A delivery robot's locker box has a 3 mm floor that rests on the chassis at only four M8 bolts, two on each side, 85 mm before and behind the middle. The box's cross walls stand 242 mm from the middle and bring down up to 125 N at each end of each side. Design the stiffener that lies on the floor along each side, between those walls, and keeps the ends from drooping. The bolts are put in from above, with heads 13 mm across and 8 mm high, and parcels slide over the stiffener, so nothing may stand up from it. 200 a year.

Beyond the bolts the floor is a cantilever, and 3 mm plate is limp there. A square tube of 20 x 20 x 2 mm gives height for little weight and needs only sawing and drilling. At 482 mm it clears each wall by 1 mm.

Each bolt head drops through a 15 mm hole in the top wall and clamps the bottom wall through a 9 mm hole. The tube is 16 mm high inside, so the 8 mm head disappears and the top stays smooth.

Those holes make the weakest section, with a modulus of about 350 mm³. There 125 N × 157 mm gives 56 MPa, about a third of the yield of 6063-T6, and the rest is for bumps. A 4.1 mm rivet hole 205 mm each way from the middle ties the floor to the tube near its ends.

The model, in build123d:

```python
"""Floor rail."""

from build123d import *

BEAM_Y = 85
BOX_BOLT_X = 175
RAIL = 20
RAIL_WALL = 2
BAY_Y = 242
HANG = (Align.CENTER, Align.CENTER, Align.MAX)
CLEAR = {3: 3.4, 4: 4.5, 5: 5.5, 6: 6.6, 8: 9}
RIVET_HOLE = 4.1


def corners(width, length, x=0, y=0):
    return [(x + i * width / 2, y + j * length / 2) for i in (-1, 1) for j in (-1, 1)]


def holes(d, depth, spots, plane=Plane.XY):
    """Feature: holes that run against the plane's normal."""
    with Locations(plane), Locations(*spots):
        Cylinder(d / 2, depth, align=HANG, mode=Mode.SUBTRACT)


def under(z):
    """The plane of an underside at height z; its y is the piece's -y."""
    return Plane((0, 0, z), x_dir=(1, 0, 0), z_dir=(0, 0, -1))


RAIL_RIVETS = corners(2 * BOX_BOLT_X, 2 * 205)
RAIL_Y, RAIL_BOLTS, RAIL_ACCESS = BAY_Y - 1, [(0, -BEAM_Y), (0, BEAM_Y)], 15
RAIL_HOLES = [(0, y) for x, y in RAIL_RIVETS if x > 0]

with BuildPart() as rail:
    with BuildSketch(Plane.XZ):
        Rectangle(RAIL, RAIL)
        Rectangle(RAIL - 2 * RAIL_WALL, RAIL - 2 * RAIL_WALL, mode=Mode.SUBTRACT)
    extrude(amount=RAIL_Y, both=True)
    holes(RAIL_ACCESS, 4, RAIL_BOLTS, Plane.XY.offset(RAIL / 2))
    holes(CLEAR[8], 4, RAIL_BOLTS, under(-RAIL / 2))
    holes(RIVET_HOLE, 4, RAIL_HOLES, under(-RAIL / 2))

result = rail.part
```
